Needed: the pieces that hold a turbocharger's turbine housing to its bearing housing, for 20,000 units a year.

- The bearing housing's round flange is 99.9 mm across and sits in the turbine housing's bore, its back 0.15 mm proud of the housing's face.
- That back is machined flat from 88 mm diameter outward. Behind it is a 66 mm waist, then a 174 mm disc in one piece with it.
- The turbine housing's face is 132 mm across, with six M8 threads on a 116 mm circle, 60° apart.
- Exhaust at 4.5 bar acts on the 100 mm bore and pushes the joint apart.
- The joint runs hot, and exhaust and road salt reach it.
- Service shops must be able to undo it.

A whole ring can't get behind the flange, since the disc blocks one end and the flange the other. So I split the ring into three equal segments that slide in from the side, each under two bolts. That makes 60,000 a year, which suits one stroke of a blanking tool.

The material is 3 mm 304 stainless, as plating would not last here. Each plate runs from 45 to 67.5 mm radius and spans 82°. It bites about 5 mm onto the flange and stays on the machined band. Its outer part rests on the housing's face.

The gas load is 0.45 × π/4 × 100² = 3.5 kN, or 1.2 kN a plate. The 9 mm holes keep at least 5 mm of metal to any edge, more than one and a half thicknesses, so they can be punched. Corners are rounded to 3 mm.

CAD program (FreeCAD, mm):

```python
"""Clamp plate."""

import math
import FreeCAD as App
import Part
from FreeCAD import Vector

T_BOLT_PCD = 116


def polar(r, angle):
    return Vector(r * math.cos(math.radians(angle)), r * math.sin(math.radians(angle)), 0)


CLAMP_R = 44  # the turbine flange is faced down to here
CLAMP_T, CLAMP_HOLES = 3, [polar(T_BOLT_PCD / 2, a) for a in (-30, 30)]

r_in, r_out = CLAMP_R + 1, T_BOLT_PCD / 2 + 9.5

outline = Part.Wire([
    Part.LineSegment(polar(r_in, -41), polar(r_out, -41)).toShape(),
    Part.Arc(polar(r_out, -41), Vector(r_out, 0, 0), polar(r_out, 41)).toShape(),
    Part.LineSegment(polar(r_out, 41), polar(r_in, 41)).toShape(),
    Part.Arc(polar(r_in, 41), Vector(r_in, 0, 0), polar(r_in, -41)).toShape(),
])
plate = Part.Face(outline).extrude(Vector(0, 0, CLAMP_T))

corners = [e for e in plate.Edges if e.BoundBox.ZLength > CLAMP_T / 2]
plate = plate.makeFillet(3, corners)

for p in CLAMP_HOLES:
    plate = plate.cut(Part.makeCylinder(9 / 2, CLAMP_T + 2, p - Vector(0, 0, 1)))

result = plate
Part.show(result)
```
